- Carries a right-angle reducer on a carriage and lets its pinion be set into mesh with a rack.
- Datum: reducer's axis; x along the rack, y toward it; underside z = 0.
- Reducer: 130 g6 spigot, 142 mm square flange, four M10 screws on a 165 mm circle at 45°, reaching 18 mm into this part.
- Carriage: a milled seat of 310 x 200 mm, with M12 threads at x = ±120, y = ±65. Keys come from above.
- Setting range: at least 3 mm either way in y.
- Peak tooth forces, 42 mm toward the rack and 103 mm below the seat: 16.9 kN along x, 6.5 kN away from the rack, 6 kN up or down.
- The shop's machine vice opens 200 mm.
- 40 a year.

The pinion hangs well below the plate, so any tilt shows up in the mesh. The plate is therefore laser-cut from 25 mm S235 and faced on both sides to 22 mm. Its 180 mm width fits the vice, and its 300 mm length fits the seat.

The 130 H7 bore takes the tooth force from the reducer's spigot, so the M10 screws are spared it; they still hold the reducer's torque by friction. Its upper edge has a 1 mm chamfer to lead the spigot in. The M10 threads go through the full 22 mm.

Four slots, 14 mm wide, give the M12 screws 4 mm of travel either way in y. They lie outside the reducer's flange, where a key reaches them.

Clamped at 40 kN each with friction of 0.15, the four screws hold 24 kN. The tooth force in the plate's plane is √(16.9² + 6.5²) = 18 kN, and its 42 mm lever adds 1.3 kN of twist at each screw. The worst screw then sees about 5.6 kN. The 6 kN of lift, and the tilt from a force 103 mm below the seat, take about 3.5 kN off its clamp: 36.5 x 0.15 = 5.5 kN, so at 40 kN it can slip. The four screws must therefore be class 10.9 on 300 HV washers, all tightened to torque for 60 kN each; the worst one then holds 56.5 x 0.15 = 8.5 kN.

The model, in OpenSCAD:

```openscad
// Drive plate.

$fn = 96;

PLATE_L = 300;
PLATE_W = 180;
PLATE_T = 22;
PLATE_R = 6;
PLATE_SLOTS = [for (x = [-120, 120], y = [-65, 65]) [x, y]];
PLATE_SLOT_W = 14;
PLATE_PLAY = 4;
SPIGOT = 130;
REDUCER_PCD = 165;
PLATE_BORE = SPIGOT;  // H7 on the reducer's g6 spigot, which carries the tooth force
BORE_CHAMFER = 1;
REDUCER_BOLTS = [for (sx = [1, -1], sy = [1, -1]) [sx, sy] * REDUCER_PCD / sqrt(8)];
REDUCER_BOLT_D = 10;

eps = 0.01;

module slot() {
    hull()
        for (y = [-PLATE_PLAY, PLATE_PLAY])
            translate([0, y]) circle(d = PLATE_SLOT_W);
}

module outline() {
    difference() {
        offset(r = PLATE_R)
            square([PLATE_L - 2 * PLATE_R, PLATE_W - 2 * PLATE_R], center = true);
        for (p = PLATE_SLOTS)
            translate(p) slot();
        for (p = REDUCER_BOLTS)
            translate(p) circle(d = REDUCER_BOLT_D);
    }
}

module bore() {
    translate([0, 0, -eps])
        cylinder(h = PLATE_T + 2 * eps, d = PLATE_BORE, $fn = 192);
    translate([0, 0, PLATE_T - BORE_CHAMFER])
        cylinder(h = BORE_CHAMFER + eps, r1 = PLATE_BORE / 2,
                 r2 = PLATE_BORE / 2 + BORE_CHAMFER + eps, $fn = 192);
}

module plate() {
    difference() {
        linear_extrude(PLATE_T) outline();
        bore();
    }
}

plate();
```
